A steel strip bracket on a car's control arm drives a sensor's link through this ball. The link's acetal socket has a 9.6 mm mouth for a 10 mm ball, opening to 11.8 mm at 4.5 mm from the ball's centre, and it sits about 25° out of square. The bracket's near face lies 12.5 mm from that centre; the strip is 2.5 mm thick and has a 6.1 mm hole. A hand may pull the link with 50 N in any direction, and salt spray and grit reach the joint. The joint is never taken apart. 200,000 are needed a year.

Since it is never removed, a riveted stud does without thread and nut. That calls for soft steel: C10C, cold headed, with ball and neck turned afterwards for a true surface, then plated with zinc-nickel against salt.

The neck is 5.5 mm thick, which lets the socket tilt about 30°. Its weakest section is 7 mm from the ball's centre, and 50 × 7 / 16.3 = 21 MPa, so it could hardly fail there.

A collar, 13 mm across and 2.7 mm thick, seats on the strip and gives the riveting a shoulder to press against. It spreads the ball's tilting moment over the strip. The 6 mm shank passes through the hole and is upset into a head 7.8 mm wide and 1.3 mm high. Fillets of 2 mm ease the neck into ball and collar.

The part in FreeCAD (millimetres):

```python
"""Ball stud."""

import math

import FreeCAD as App
import Part
from FreeCAD import Vector

BALL_D = 10
STUD_NECK_D, STUD_NECK_Z, COLLAR_D, COLLAR_Z, EAR_Z = 5.5, 7, 13, 9.8, 12.5
RIVET_D, RIVET_HEAD_D, RIVET_HEAD_H = 6, 7.8, 1.3
ARM_T = 2.5


def outline(corners):
    """The edges along the corners, each given as (x, z, radius)."""
    points = [Vector(x, 0, z) for x, z, radius in corners]
    edges = []
    start = points[0]
    for i in range(1, len(points) - 1):
        corner, radius = points[i], corners[i][2]
        if radius == 0:
            edges.append(Part.LineSegment(start, corner).toShape())
            start = corner
            continue
        back = (points[i - 1] - corner).normalize()
        ahead = (points[i + 1] - corner).normalize()
        half = back.getAngle(ahead) / 2
        setback = radius / math.tan(half)
        arc_start = corner + back * setback
        arc_middle = corner + (back + ahead).normalize() * (radius / math.sin(half) - radius)
        arc_end = corner + ahead * setback
        edges.append(Part.LineSegment(start, arc_start).toShape())
        edges.append(Part.Arc(arc_start, arc_middle, arc_end).toShape())
        start = arc_end
    edges.append(Part.LineSegment(start, points[-1]).toShape())
    return edges


def stud_section():
    """Ball, neck, collar and riveted head."""
    ball, neck, collar, rivet, head = BALL_D / 2, STUD_NECK_D / 2, COLLAR_D / 2, RIVET_D / 2, RIVET_HEAD_D / 2
    top, crown = EAR_Z + ARM_T, EAR_Z + ARM_T + RIVET_HEAD_H

    # centre of the fillet between ball and neck
    blend = 2
    blend_x = neck + blend
    blend_z = math.sqrt((ball + blend) ** 2 - blend_x ** 2)
    scale = ball / (ball + blend)

    bottom = Vector(0, 0, -ball)
    tangent = Vector(blend_x * scale, 0, blend_z * scale)
    middle = math.pi + math.atan2(blend_z, blend_x) / 2
    blend_middle = Vector(blend_x + blend * math.cos(middle), 0, blend_z + blend * math.sin(middle))

    edges = [
        Part.Arc(bottom, Vector(ball, 0, 0), tangent).toShape(),
        Part.Arc(tangent, blend_middle, Vector(neck, 0, blend_z)).toShape(),
    ]
    edges += outline([
        (neck, blend_z, 0),
        (neck, STUD_NECK_Z, 2),
        (neck + 1.2, COLLAR_Z, 2),
        (collar, COLLAR_Z, 0.4),
        (collar, EAR_Z, 0.4),
        (rivet, EAR_Z, 0),
        (rivet, top, 0),
        (head, top, 0),
        (head - 0.3, crown, 0.9),
        (1.8, crown, 0),
        (0, top + 0.5, 0),
    ])
    edges.append(Part.LineSegment(Vector(0, 0, top + 0.5), bottom).toShape())
    return Part.Face(Part.Wire(edges))


result = stud_section().revolve(Vector(0, 0, 0), Vector(0, 0, 1), 360)
Part.show(result)
```
